In a 3 t lever hoist, two of these pinions, on opposite sides of the load gear, pass on the torque of a 24-tooth wheel, 11 mm wide, that is slid on from the rear once the pinion is in place. Measured rearward from the front bearing's flange, the load gear lies from 0.7 to 32.7 mm (24 teeth, module 3, 25 degrees, shift -0.3, centres 48 mm, to be driven at 3:1), and the rear bearing's flange is at 44.7 mm; both bearings are closed bushes, 12.2 mm deep from the flange, with 18 x 24 x 12 needle cages that have no inner ring. At proof load each pinion pushes the load gear with 17.5 kN at 12 mm radius, in grease, and 12,000 are needed a year.

A ratio of 3 against 24 teeth means 8 teeth. At 25 degrees they need a shift of 0.3 to escape undercutting. With a full addendum the tips would be only about 0.2 mm wide and would chip, so I cut the addendum to 0.83 module, which leaves 1.3 mm.

The full teeth run for 33.3 mm and cover the load gear. Behind them the same teeth are turned down to 26.5 mm over 11 mm. That makes a spline for the wheel and a shoulder for it to stop against, with no second cutting operation.

The journals are 17.99 mm, just under the 18.3 mm root circle, so the hob runs out over them without touching. The needles run directly on them, so the piece is 16MnCr5, turned from bar, hobbed, carburised and ground on the journals. There is 0.2 mm of play at each flange.

The part in build123d (millimetres):

```python
"""Idler pinion. Its teeth run on, turned down, as the spline for the wheel.

z points forward along the pinion's axis; the face of the front bearing's flange is at z = -34."""

import math
from build123d import *

GAP = 25
PLATE = 6
SIDE = GAP + PLATE
RACE_END = 34
JOURNAL_UNDER = 0.01
MODULE = 3
PRESSURE = 25
BACKLASH = 0.12
PINION = (8, 0.3, 0.83)
LOAD_GEAR_W = 32
WHEEL_W = 11
WHEEL_SEAT_D = 26.5
IDLER_CAGE = (18, 24, 12)
BUSH_FLANGE = 3
IDLER_Z = -SIDE - BUSH_FLANGE - 0.2
LOAD_GEAR_Z = -RACE_END - 0.7
SHEAVE_END = LOAD_GEAR_Z - LOAD_GEAR_W
WHEEL_Z = SHEAVE_END - 0.8
SEAT_Z = WHEEL_Z - WHEEL_W


def polar(r, degrees):
    return r * math.cos(math.radians(degrees)), r * math.sin(math.radians(degrees))


def outline(corners):
    """A polygon of corners (x, y) or (x, y, radius)."""
    points, edges, ends = [Vector(c[:2]) for c in corners], [], []
    for corner, before, at, after in zip(corners, points[-1:] + points, points, points[1:] + points):
        a, b, radius = (before - at).normalized(), (after - at).normalized(), sum(corner[2:])
        cut = radius / math.tan(math.radians(a.get_angle(b) / 2))
        ends.append((at + a * cut, at + b * cut))
        if radius:
            edges.append(Edge.make_tangent_arc(at + a * cut, -a, at + b * cut))
    edges += [Edge.make_line(a[1], b[0]) for a, b in zip(ends, ends[1:] + ends) if (a[1] - b[0]).length > 1e-6]
    face = Face(Wire(edges))
    return face if face.normal_at().Z > 0 else -face


def turned(profile, bore=0):
    """A round piece from its outside, as (diameter, z) or (diameter, z, corner radius) in order."""
    with BuildPart() as p:
        with BuildSketch(Plane.XZ):
            add(outline([(bore / 2, profile[0][1]), *((d / 2, *rest) for d, *rest in profile), (bore / 2, profile[-1][1])]))
        revolve(axis=Axis.Z)
    return p.part


def tip_d(gear):
    count, shift, addendum = gear
    return MODULE * (count + 2 * (shift + addendum))


def teeth(gear, backlash=BACKLASH):
    """An involute spur gear with a tooth on +x."""
    count, shift, _ = gear
    pressure, pitch, tip = math.radians(PRESSURE), MODULE * count / 2, tip_d(gear) / 2
    base, root = pitch * math.cos(pressure), pitch + (shift - 1.25) * MODULE
    involute = lambda r: math.tan(a := math.acos(min(base / r, 1))) - a
    half = lambda r: math.degrees((MODULE * (math.pi / 2 + 2 * shift * math.tan(pressure)) - backlash) / (2 * pitch) + involute(pitch) - involute(r))
    foot = root + (0.5 - shift / 4) * MODULE
    flank = [(root, half(foot) + math.degrees(0.35 * MODULE / root))] + [(r, half(r)) for r in (foot + (tip - foot) * k / 5 for k in range(6))]
    with BuildSketch() as s:
        with BuildLine():
            for at in (360 * k / count for k in range(count)):
                rise, fall = (Spline([polar(r, at + way * a) for r, a in flank]) for way in (-1, 1))
                RadiusArc(rise @ 1, fall @ 1, -tip)
                RadiusArc(fall @ 0, polar(root, at + 360 / count - flank[0][1]), -root)
        make_face()
    return s.sketch


IDLER_JOURNAL = IDLER_CAGE[0] - JOURNAL_UNDER
IDLER_BLANK = [(IDLER_CAGE[0] - 0.6, SEAT_Z - IDLER_CAGE[2]), (IDLER_JOURNAL, SEAT_Z - IDLER_CAGE[2] + 0.5), (IDLER_JOURNAL, SEAT_Z),
               (WHEEL_SEAT_D, SEAT_Z), (WHEEL_SEAT_D, WHEEL_Z), (tip_d(PINION), WHEEL_Z), (tip_d(PINION), IDLER_Z),
               (IDLER_JOURNAL, IDLER_Z), (IDLER_JOURNAL, IDLER_Z + IDLER_CAGE[2] - 0.5), (IDLER_CAGE[0] - 0.6, IDLER_Z + IDLER_CAGE[2])]

with BuildPart() as p:
    add(turned(IDLER_BLANK))
    with BuildSketch(Plane.XY.offset(IDLER_Z)):
        Circle(tip_d(PINION))
        add(teeth(PINION), mode=Mode.SUBTRACT)
    extrude(amount=SEAT_Z - IDLER_Z, mode=Mode.SUBTRACT)

result = p.part
```
